A disinfectant tank on a robot shuts itself when lifted off, by a sprung poppet that closes on this part; 1,000 a year. Heights are from the tank floor's upper face. It fits from below into a socket with a 24.6 mm bore, whose mouth is at −9 and is widened to 27.2 mm for 2.8 mm of depth for an O-ring of 24 × 2; screws of 2.9 mm go in 18 mm either side of the axis. The poppet has a 5.6 mm stem and a soft disc 22 mm across, whose underside stands at +0.8 when shut. A spring, 7 mm outside and 13.5 long, pushes the stem down from a washer at −21.8. With 150 mm of liquid above, at least 3 litres an hour must pass when open.

Seat, stem guide and spring stop must share one axis, so I mould them in one piece of ABS. The valve then comes out from below for cleaning with two screws.

A 24 mm plug fills the socket up to the tank's floor. The O-ring sits in the corner between plug and flange, squeezed from 2 to 1.6 mm. The flange is 45 × 31 and 3 thick.

The seat is a ring of 18.6 mm with a crest 0.5 mm wide, 1 mm above the floor. It therefore bends the soft disc up by 0.2 mm, and so little width seals under a light spring. Inside it, eight 3 mm holes pass 56 mm² in all; 3 litres an hour needs only 15 mm/s there.

The stem runs in a bore with about 0.12 mm of play a side at the top; the bore's draft adds 0.09 mm a side by its lower end. Round it a boss of 9.6 mm reaches down to −8.3, where the spring bears. The underside is hollow, which keeps the walls near 2.5 mm.

The part in FreeCAD (millimetres):

```python
"""Valve body, on its own axis. Heights are the robot's: the tank floor's upper face, zero in the brief, is at Z = 615."""

import FreeCAD as App
import Part
from FreeCAD import Vector
from math import cos, radians, sin, tan

WALL, THIN_WALL, DRAFT = 3, 2.5, 1


def pair(x, y):
    return [(x, y), (-x, y)]


def ring_of(r, count):
    return [(r * cos(radians(360 * k / count)), r * sin(radians(360 * k / count))) for k in range(count)]


TANK_FLOOR = 615
PIVOT_Z = 586
LEVER_TOP = 4
VALVE_SEAT_D = 18.6
VALVE_SEAT_Z = TANK_FLOOR + 1
VALVE_D = 24
VALVE_FLANGE_Z = TANK_FLOOR - 9
VALVE_SCREWS = pair(18, 0)
STEM_D = 5.6
STEM_WASHER_T = 0.8
STEM_SCREW_HEAD = 2.4
VALVE_SPRING = {"wire": 0.45, "outer": 7, "active_coils": 11, "free_length": 17, "fitted_length": 13.5}
CENTRE = [(0, 0)]


def rect(w, h, r, z):
    """The wire of a rectangle with rounded corners, at height z."""
    x, y = w / 2 - r, h / 2 - r
    corners = [(x, y, 0), (-x, y, 90), (-x, -y, 180), (x, -y, 270)]

    def on_corner(corner, angle):
        cx, cy, first = corner
        a = radians(first + angle)
        return Vector(cx + r * cos(a), cy + r * sin(a), z)

    edges = []
    for k, corner in enumerate(corners):
        end = on_corner(corner, 90)
        edges.append(Part.Arc(on_corner(corner, 0), on_corner(corner, 45), end).toShape())
        edges.append(Part.LineSegment(end, on_corner(corners[(k + 1) % 4], 0)).toShape())
    return Part.Wire(edges)


def block(w, d, z0, z1, r, draft):
    """A rectangular pad, w x d at z0; draft narrows it toward z1."""
    less = abs(z1 - z0) * tan(radians(draft))
    return Part.makeLoft([rect(w, d, r, z0), rect(w - 2 * less, d - 2 * less, r - less, z1)], True, True)


def rod(d, z0, z1, at=CENTRE, draft=0):
    """Round bosses or holes, d across at z0; draft narrows them toward z1."""
    h, way = abs(z1 - z0), Vector(0, 0, 1 if z1 > z0 else -1)
    if draft:
        return [Part.makeCone(d / 2, d / 2 - h * tan(radians(draft)), h, Vector(x, y, z0), way) for x, y in at]
    return [Part.makeCylinder(d / 2, h, Vector(x, y, z0), way) for x, y in at]


def turned(points):
    """A profile of (radius, height), revolved about the upright."""
    face = Part.Face(Part.makePolygon([Vector(x, 0, z) for x, z in [*points, points[0]]]))
    return face.revolve(Vector(0, 0, 0), Vector(0, 0, 1), 360)


SPRING_SEAT = PIVOT_Z + LEVER_TOP + STEM_SCREW_HEAD + STEM_WASHER_T

r, seat, low, roof = VALVE_D / 2, VALVE_SEAT_D / 2, VALVE_FLANGE_Z - WALL, TANK_FLOOR - THIN_WALL

part = block(2 * VALVE_SCREWS[0][0] + 9, VALVE_D + 7, low, VALVE_FLANGE_Z, r=14, draft=DRAFT)
part = part.fuse(turned([(0, VALVE_FLANGE_Z), (r, VALVE_FLANGE_Z), (r - 0.08, TANK_FLOOR - 1.2), (r - 0.6, TANK_FLOOR), (0, TANK_FLOOR)]))
part = part.fuse(turned([(seat - 0.8, TANK_FLOOR), (seat + 0.8, TANK_FLOOR), (seat + 0.25, VALVE_SEAT_Z), (seat - 0.25, VALVE_SEAT_Z)]))
part = part.removeSplitter()
part = part.cut(rod(VALVE_D - 2 * THIN_WALL, roof, low, draft=-DRAFT))
part = part.fuse(rod(9.6, roof, SPRING_SEAT + VALVE_SPRING["fitted_length"], draft=DRAFT)).removeSplitter()
part = part.cut(rod(STEM_D + 0.25, TANK_FLOOR, low, draft=-0.6))
part = part.cut(rod(3, roof, TANK_FLOOR, ring_of(6.7, 8)))
part = part.cut(rod(3.2, low, VALVE_FLANGE_Z, VALVE_SCREWS))

result = part.removeSplitter()
Part.show(result)
```
